- **Job:** an idler that turns back a 10 mm wide steel-corded belt at either end of a sliding stage. It passes no torque.
- **Datum:** the stage's side wall; distances are outwards from it.
- **Belt:** its middle runs at 12 mm; its two runs are 44 mm apart between their inner faces.
- **Bearings:** two of type 6000 (10 x 26 x 8 mm), side by side from 2.5 to 18.5 mm.
- **Axle:** its flange, 20 mm across, stands 2 mm out from the wall.
- **Load:** up to 265 N in each run, at 0.6 m/s, to and fro.
- **Surroundings:** warm, with dust and oil mist.
- **Quantity:** 400 a year.

The belt only has to be led round, so a plain tread does and no teeth need cutting. Its diameter is 44 mm, the distance between the runs. The tread is 11 mm wide for the 10 mm belt, and rims of 48 mm keep the belt from wandering off.

The two runs load the pulley with 530 N, little for two 6000 bearings. They press into a 26 mm bore against a 1.5 mm lip, and a circlip in a 27.2 mm groove holds them from the other side. The lip's hole is 23 mm, so it clears the axle's flange.

The pulley is 22 mm wide and begins 1 mm off the wall, which puts the tread's middle at 12 mm.

It is turned from 6061-T6. Tread and bearing seat are cut in one chucking, so they run true to each other. The bore is masked when the rest is anodised, to keep its fit.

CAD program (CadQuery, mm):

```python
"""Pulley. A plain flanged idler, as it passes no torque; bored for two 6000 bearings.
z runs outwards from its inner face, which lies 1 mm off the stage's wall."""

import cadquery as cq

PULLEY_D = 44
PULLEY_RIM = 48
PULLEY_W = 22
PULLEY_BORE = 25.99
BEARING_W = 8
PULLEY_SEAT = 1.5
PULLEY_LIP = 23
PULLEY_TREAD = (5.5, 16.5)
CIRCLIP_Z, CIRCLIP_GROOVE = PULLEY_SEAT + 2 * BEARING_W, (27.2, 1.3)  # DIN 472

tread, rim, bore, lip, (near, far) = PULLEY_D / 2, PULLEY_RIM / 2, PULLEY_BORE / 2, PULLEY_LIP / 2, PULLEY_TREAD
groove_d, groove_w = CIRCLIP_GROOVE

pulley = (
    cq.Workplane("XZ")
    .polyline([
        (lip, 0),
        (rim, 0),
        (rim, near),
        (tread, near),
        (tread, far),
        (rim, far),
        (rim, PULLEY_W),
        (bore + 0.5, PULLEY_W),
        (bore, PULLEY_W - 0.5),
        (bore, PULLEY_SEAT),
        (lip, PULLEY_SEAT),
    ])
    .close()
    .revolve(360, (0, 0), (0, 1))
)
groove = cq.Workplane("XY", origin=(0, 0, CIRCLIP_Z)).circle(groove_d / 2).extrude(groove_w)

result = pulley.cut(groove)
```
